Each leg of a router table is steadied by two braces, and this piece joins both to the leg. 1,200 a year.

The leg is 50.8 mm square tube, its corners rounded to 4 mm. Take as datum its vertical edge between the face toward the table's middle line and the face toward the table's end, 300 mm above the floor. M8 bolts pass through the leg from the outside and come out of the inner face 12.4 mm from that edge, 33 mm above and below datum. Their flange nuts are 17.9 mm wide.

Both braces are 25.4 mm wide tube, rise at 45 degrees and end in a vertical cut 71.8 mm high, centred on datum height. One meets the inner side, 38.1 mm from the edge; the other meets the end side, 35.4 mm from it. Each pushes or pulls with up to 600 N. The buyer bolts the knee on at home.

Two faces of a square leg call for an angle that wraps its corner. A 60 x 60 x 5 mm angle in S235 leaves 55 mm inside, which covers the whole of each face. But the knee needs a sharp inside corner, and rolled angle of this size has a root radius of about 8 mm, too large for the leg's 4 mm. With the inner flange pulled flat, the other would stand about 4 mm off the leg and the holes would miss their bolts by as much, where they have 0.5 mm of play. So the knee is made from two 5 mm flats instead, bevelled and welded through from outside the corner; the leg's rounding leaves room for the root of that weld. The flats are sawn to 110 mm, joined and drilled, the braces are welded on, and the lot is painted together.

The length leaves 19 mm above and below each brace's 71.8 mm end for the weld. The width comes from the weld too. The inner brace reaches 50.8 mm from the leg's edge and the end brace 48.1 mm. Flanges of 55 mm would reach only 50 mm, so the first brace would hang over by 0.8 mm and the second would have 1.9 mm beside it, where a fillet needs about 3 mm. At 60 mm the flanges leave 4.2 and 6.9 mm. They stand 4.2 mm past the leg, where nothing is in their way.

Only the inner flange has holes, two of 9 mm at 17.4 mm from the heel. There the flange nuts clear the side of the brace by 4 mm, so a socket or thin spanner has to do. The other flange needs no bolts, because it bears round the corner and is held by the first. A 600 N brace load is small for this section. The size comes from the leg and the weld, not from strength.

CAD program (OpenSCAD, mm):

```openscad
/*
Knee angle, welded from two flats and sharp inside, z vertical.

The origin is its outer heel at datum height; the leg's datum edge is at x = y = 5.
The flange along y lies on the leg's inner face, the one along x on its end face.
*/

$fn = 96;
eps = 0.01;

BOTH = [-1, 1];
CLEAR = 9;  // M8

LEG = 50.8;
KNEE = 60;  // leaves room for a fillet beside each brace
KNEE_WALL = 5;
KNEE_L = 110;
KNEE_BOLT_Y = 13;
KNEE_BOLT_Z = 33;

module knee_bores() {
    for (s = BOTH)
        translate([-eps, KNEE_WALL + LEG / 2 - KNEE_BOLT_Y, s * KNEE_BOLT_Z])
            rotate([0, 90, 0])
                cylinder(d = CLEAR, h = KNEE_WALL + 2 * eps);
}

difference() {
    linear_extrude(KNEE_L, center = true)
        union() {
            square([KNEE, KNEE_WALL]);
            square([KNEE_WALL, KNEE]);
        }
    knee_bores();
}
```
